A lift rotor and its drive gear turn together on a fixed spindle. This part joins them. Heights are from the gear's upper clamping face, positive toward the rotor.

- Two bearings, 20 x 32 x 7 mm, lie at -10 to -3 and at 35 to 42. Their outer rings turn, with a loose distance tube between them.
- The gear has a 38 mm bore and an 8 mm web below the datum. Four M4 screws on a 48 mm circle come from below. Above the web there is a recess 98 mm across.
- The rotor's face is at 51, with four M5 screws on a 47 mm circle.
- A centring ring with a 31.94 mm spigot sits above the upper bearing.
- A fixed plate lies at -33.5.
- Peak torque is 16 N m and thrust 335 N, at up to 3,900 rpm, outdoors.
- 320 a year.

Everything here must run true to one axis, so I turn the part from 7075-T6 bar. A single bore of 31.98 mm runs from the rotor's face down to a lip at -10. Both bearings, the distance tube and the centring spigot share it, so it is bored in one set-up. The slight undersize grips the outer rings, which would creep in a loose seat because they turn. The lip narrows to 29 mm and stops the lower ring.

Outside, a 38 mm barrel centres the gear and leaves a 3 mm wall round the bearings. Two flanges, 58 mm across and 8 mm thick, take the screws: the M5 threads get ten turns and the M4 threads eleven. At 16 N m each rotor screw has to pass about 170 N, which clamping friction carries easily. The second set-up finishes the other end, and the threads are tapped in a jig.

The part in OpenSCAD (millimetres):

```openscad
/* Rotor hub. The gear's upper clamping face, from which the brief measures heights, lies at z = 62; the rotor is toward +z. */

$fn = 96;

GEAR_Z = 48;
GEAR_FACE = 20;
GEAR_WEB = 8;
ROTOR_BEARING = [20, 32, 7];
BEARING_Z = [52, 97];
HUB_FOOT = 49;
HUB_TOP = 113;
HUB_BARREL = 38;
HUB_FLANGE = 58;
HUB_FLANGE_T = 8;
HUB_LIP = 29;
HUB_SEAT = GEAR_Z + (GEAR_FACE + GEAR_WEB) / 2;
HUB_PCD = 47;
eps = 0.5;

// Places its children on a pitch circle.
module circle_of(pcd, count, first = 0) {
    for (k = [0 : count - 1])
        rotate([0, 0, first + 360 * k / count])
            translate([pcd / 2, 0, 0])
                children();
}

// A through hole, from z = 0 up.
module bore(d, depth) {
    translate([0, 0, -eps])
        cylinder(d = d, h = depth + 2 * eps);
}

// Revolves a closed list of [diameter, distance along the axis].
module turn(profile) {
    rotate_extrude()
        polygon([for (p = profile) [p[0] / 2, p[1]]]);
}

HUB_OUTSIDE = [
    [HUB_BARREL - 1.04, HUB_FOOT],
    [HUB_BARREL - 0.04, HUB_FOOT + 0.5],
    [HUB_BARREL - 0.04, HUB_SEAT],
    [HUB_FLANGE, HUB_SEAT],
    [HUB_FLANGE, HUB_SEAT + HUB_FLANGE_T],
    [HUB_BARREL, HUB_SEAT + HUB_FLANGE_T],
    [HUB_BARREL, HUB_TOP - HUB_FLANGE_T],
    [HUB_FLANGE, HUB_TOP - HUB_FLANGE_T],
    [HUB_FLANGE, HUB_TOP]
];
HUB_BORE = ROTOR_BEARING[1] - 0.02;  // N7, as the outer rings turn
HUB_INSIDE = [
    [ROTOR_BEARING[1] + 1, HUB_TOP],
    [HUB_BORE, HUB_TOP - 0.5],
    [HUB_BORE, BEARING_Z[0]],
    [HUB_LIP, BEARING_Z[0]],
    [HUB_LIP, HUB_FOOT]
];

module hub_taps() {
    // rotor screws
    translate([0, 0, HUB_TOP - HUB_FLANGE_T])
        circle_of(HUB_PCD, 4, 45)
            bore(5, HUB_FLANGE_T);
    // gear screws
    translate([0, 0, HUB_SEAT])
        circle_of(HUB_PCD + 1, 4)
            bore(4, HUB_FLANGE_T);
}

module hub() {
    difference() {
        turn(concat(HUB_OUTSIDE, HUB_INSIDE));
        hub_taps();
    }
}

hub();
```
